When the boom is pushed sideways, the upright cheek that holds its foot pin wants to lean. Please design the brace that stops it, one outside each cheek, 80 a year.

Measure from the cheek's outer face and the deck's top. The cheek is 32 mm thick and 780 mm high, and the pin is 695 mm up. The worst side push at the pin is 7 kN, either way, repeated at every swing. At the brace's station the deck extends 233 mm out from the cheek. A fillet weld runs along the cheek's foot and should not be interrupted. Stone dust and damp collect on the deck.

A flat plate standing square to the cheek is the stiffest simple brace, so this is 19 mm S355, laser cut and welded along two edges. It reaches 195 mm out, inside the deck's 233, and climbs 560 mm, most of the way to the pin.

The inner bottom corner is cut away, 65 × 95 mm, so the cheek's own foot weld runs through unbroken. That leaves a foot 130 mm wide, whose middle is 146 mm from the cheek's mid-plane. The push gives 7 × 0.695 = 4.9 kN m, so the foot carries 33 kN over 130 × 19 mm: about 13 MPa. Above 275 mm the outer edge slopes in to 80 mm at the top, since the moment falls toward the pin.

The part in build123d (millimetres):

```python
"""Cheek gusset."""

from build123d import *

P19 = 19.05
GUSSET_W = 195
GUSSET_H = 560
UP = (Align.CENTER, Align.CENTER, Align.MIN)


def profile(corners):
    """A face through corners (x, y), rounded where a radius is given as well."""
    clockwise = sum(a[0] * b[1] - a[1] * b[0] for a, b in zip(corners, corners[1:] + corners[:1])) < 0
    with BuildSketch() as sketch:
        Polygon(*[c[:2] for c in (corners[::-1] if clockwise else corners)], align=None)
        for x, y, r in [c for c in corners if len(c) == 3]:
            fillet(sketch.vertices().sort_by_distance((x, y, 0))[0], r)
    return sketch.sketch


outline = profile([(65, 0), (GUSSET_W, 0), (GUSSET_W, 275), (80, GUSSET_H), (0, GUSSET_H), (0, 95), (65, 95, 12)])
t = P19
holes = ()

with BuildPart() as part:
    extrude(outline, amount=t, dir=(0, 0, 1))
    for x, y, d in holes:
        with Locations((x, y, 0)):
            Cylinder(d / 2, t, align=UP, mode=Mode.SUBTRACT)

result = part.part
```
